Design the bearing boss for a grapple's main pivot. It is welded through an 8 mm side plate and holds a 34.92 mm pin that turns in it.

Measure along the pin from the middle of the grapple. The cylinder's eye ends at 42 mm, the side plate lies from 55 to 63, and the jaw's outer plate begins at 110.5. Eye and jaw both rub on the boss's ends, greased.

Use our standard bronze bush, 35 × 39 × 30 mm long. One M8 x 1 grease nipple must serve the whole boss. It sits in a welded guard of 28 mm diameter, which has to stay outside the side plate. With the jaw jammed, the eye loads the pin with 31 kN at the boss's inner end, and the jaw's plate pulls the other way with up to 39 kN at the outer end. It works in mud and is greased daily. Two per grapple, 600 a year.

The boss runs from 42.5 to 110 mm, which leaves 0.5 mm of float at each end. That length takes two bushes, one flush with each end. Each takes the load at its own end, so the outer one sees up to 39,000 N / (35 × 30 mm²) = 37 MPa.

It is turned from S355 tube, which welds easily. A 50 mm spigot passes through the side plate, and a 59 mm shoulder seats on the plate's outer face and sets the depth. The 39 mm seat runs right through, so one reamer can finish it after welding.

The bushes leave a gap from 72.5 to 80 mm, where grease should enter. A nipple above that gap would push its guard into the side plate. So the nipple hole is at 95 mm, and a channel 1.5 mm deep, milled behind the outer bush from 76 to 96 mm, leads the grease back to the gap.

The part in build123d (millimetres):

```python
"""Frame boss. Its spigot goes through the cheek and guides the base eye; z is from the middle of the grab.
A channel behind the outer bush leads the grease from the nipple to the gap between the two bushes."""

from build123d import *

CHEEK_T = 8
CHEEK_IN = 55
CHEEK_OUT = CHEEK_IN + CHEEK_T
TINE_T = 10
WIDE_PITCH = 77
WIDE_OUT = 1.5 * WIDE_PITCH + TINE_T / 2
LEAD_IN = 0.5
BUSH_D = 39
BUSH_L = 30
END_FLOAT = 0.5                             # at each greased thrust face
BASE_EYE_L = 84
BOSS_D = 59
BOSS_SPIGOT = 50
BOSS_IN, BOSS_OUT = BASE_EYE_L / 2 + END_FLOAT, WIDE_OUT - TINE_T - END_FLOAT
CHANNEL_D, CHANNEL_DEPTH, CHANNEL_FROM, CHANNEL_L = 16, 1.5, 76, 20     # grease way in a frame boss
NIPPLE_THREAD = 8


def half_section(points):
    """What is revolved about z, from points (diameter, z)."""
    with BuildSketch(Plane.XZ, mode=Mode.PRIVATE) as half:
        Polygon(*[(d / 2, z) for d, z in points], align=None)
    return half.sketch


def bush_seat(start, end):
    """A seat right through a boss, from its end back to its start, with a lead-in at both mouths."""
    return [(BUSH_D + 2 * LEAD_IN, end), (BUSH_D, end - LEAD_IN), (BUSH_D, start + LEAD_IN), (BUSH_D + 2 * LEAD_IN, start)]


with BuildPart() as boss:
    revolve(half_section([(BOSS_SPIGOT - 2 * LEAD_IN, BOSS_IN), (BOSS_SPIGOT, BOSS_IN + LEAD_IN), (BOSS_SPIGOT, CHEEK_OUT), (BOSS_D, CHEEK_OUT),
                          (BOSS_D, BOSS_OUT - LEAD_IN), (BOSS_D - 2 * LEAD_IN, BOSS_OUT), *bush_seat(BOSS_IN, BOSS_OUT)]))
    with BuildSketch(Plane.YZ), Locations((0, BOSS_OUT - BUSH_L / 2)):
        Circle(NIPPLE_THREAD / 2)
    extrude(amount=BOSS_D, mode=Mode.SUBTRACT)
    with BuildSketch(Plane.XY.offset(CHANNEL_FROM)), Locations(((BUSH_D - CHANNEL_D) / 2 + CHANNEL_DEPTH, 0)):
        Circle(CHANNEL_D / 2)
    extrude(amount=CHANNEL_L, mode=Mode.SUBTRACT)

result = boss.part
```
